A robotic mower runs into trees, walls and furniture all season. This part covers the front of its hard plastic shell, to spare both. Coordinates in mm: x forward from the drive axle, z up from the lawn.

- The shell's skirt, 4 mm thick, follows a smooth curve at mid-height through (x, y): (285, 218), (329, 216), (364, 205), (398, 181), (431, 135), (457, 79), (468, 37.5), (471, 0), mirrored about y = 0. Behind x = 285 its sides run straight.
- The skirt leans in by 1.1° towards the top.
- Room: z = 77, where a lip begins below, to 108; from x = 132, at the wheel arches, forwards; up to 5 mm out from the skirt.
- Holes through the skirt are allowed.
- Impact: 18 kg at 0.58 m/s, 3 J, many times a day.
- Sun, rain and frost; it must not peel off when it scrapes along a wall.
- Annual need: 10,000.

Sun, frost and daily knocks point to EPDM, which stays elastic outdoors. A straight extruded strip would be cheaper to tool, but studs and rivet recesses would need further work. I press the bumper in its final curve with both in place, so it also lies on the skirt without tension.

The band is 29 mm tall, from z = 77 to 106, and about 3 mm thick in the middle. Its outer face thins towards both edges, so a wall or a root finds no square corner to lift. The inner face follows the skirt's lean.

Glue alone would be a risk when the band scrapes along a wall. One barbed stud is moulded on each side at x = 212. Its 6.6 mm head snaps through a 5 mm hole in the skirt and places the band. Six more holes take push rivets: two at the nose and two along each side, one of them near the rear end, where peeling would start. Recesses 1.4 mm deep keep the rivet heads from standing out, so nothing hard scrapes the wall first.

The part in CadQuery (millimetres):

```python
"""Bumper."""

import cadquery as cq

SKIRT_Z, SKIRT_TOP, BUMPER_T = 74, 108, 3.5
BUMPER_Z, BUMPER_H, BUMPER_X = 77, 29, 132.5
NOSE = [(285, 221), (330, 219), (365, 208), (400, 183), (434, 137), (460, 80), (471, 38), (474, 0)]    # the bumper's face
STUD_X, RIVET_X, RIVET_AT = 212, (145, 280), 0.27


def turned(points):
    """Half a section of (radius, z), revolved about Z."""
    return cq.Workplane("XZ").polyline(points).close().revolve(360, (0, 0), (0, 1))


def nose_line(inset, z):
    """The curve round the nose, from the left side to the right."""
    points = [cq.Vector(*p) for p in NOSE + [(x, -y) for x, y in NOSE[-2::-1]]]
    run = [sum((b - a).Length for a, b in zip(points[:k], points[1:])) for k in range(len(points))]
    face = cq.Edge.makeSpline(points, [cq.Vector(1, 0), cq.Vector(-1, 0)], parameters=run, scale=False)
    steps = [k / 24 for k in range(25)]
    points = [
        face.positionAt(t) + face.tangentAt(t).cross(cq.Vector(0, 0, 1)) * inset + cq.Vector(0, 0, z)
        for t in steps
    ]
    tangents = [cq.Vector(v * face.Length(), 0) for v in (1, -1)]
    return cq.Edge.makeSpline(points, tangents, parameters=steps, scale=False)


def plan(inset, z, rear):
    nose = nose_line(inset, z)
    left, right = nose.startPoint(), nose.endPoint()
    back = cq.Wire.makePolygon([right, cq.Vector(rear, right.y, z), cq.Vector(rear, left.y, z), left])
    return cq.Wire.assembleEdges([nose, *back.Edges()])


def rivet_places():
    """Where the bumper's rivets stand, the two at the nose first, with Z out of the bumper's face."""
    z = BUMPER_Z + BUMPER_H / 2
    line = nose_line(0, z)
    nose = [
        cq.Plane(line.positionAt(t), line.tangentAt(t), cq.Vector(0, 0, 1).cross(line.tangentAt(t)))
        for t in (RIVET_AT, 1 - RIVET_AT)
    ]
    return nose + [cq.Plane((x, s * NOSE[0][1], z), (1, 0, 0), (0, s, 0)) for x in RIVET_X for s in (1, -1)]


stud = (
    turned([(0, 209.5), (1.6, 209.5), (3.3, 213.6), (2.4, 213.6), (2.4, 219), (0, 219)])
    .rotate((0, 0, 0), (1, 0, 0), -90)
    .translate((STUD_X, 0, BUMPER_Z + BUMPER_H / 2))
)
rivet = turned([(0, -5), (2.5, -5), (2.5, -1.4), (4.8, -1.4), (4.8, 1), (0, 1)])

outside = cq.Solid.makeLoft(
    [
        plan(i, BUMPER_Z + z, BUMPER_X)
        for i, z in ((0.8, 0), (0.15, 1.2), (0, BUMPER_H / 2), (0.15, BUMPER_H - 1.5), (1.2, BUMPER_H))
    ],
    True,
)
inside = cq.Solid.makeLoft([plan(BUMPER_T - 0.95, SKIRT_Z - 12, 60), plan(BUMPER_T - 0.05, SKIRT_TOP, 60)], True)

bumper = cq.Workplane(obj=outside).cut(cq.Workplane(obj=inside)).union(stud).union(stud.mirror("XZ"))
for place in rivet_places():
    bumper = bumper.cut(cq.Workplane(obj=rivet.val().moved(cq.Location(place))))

result = bumper
```
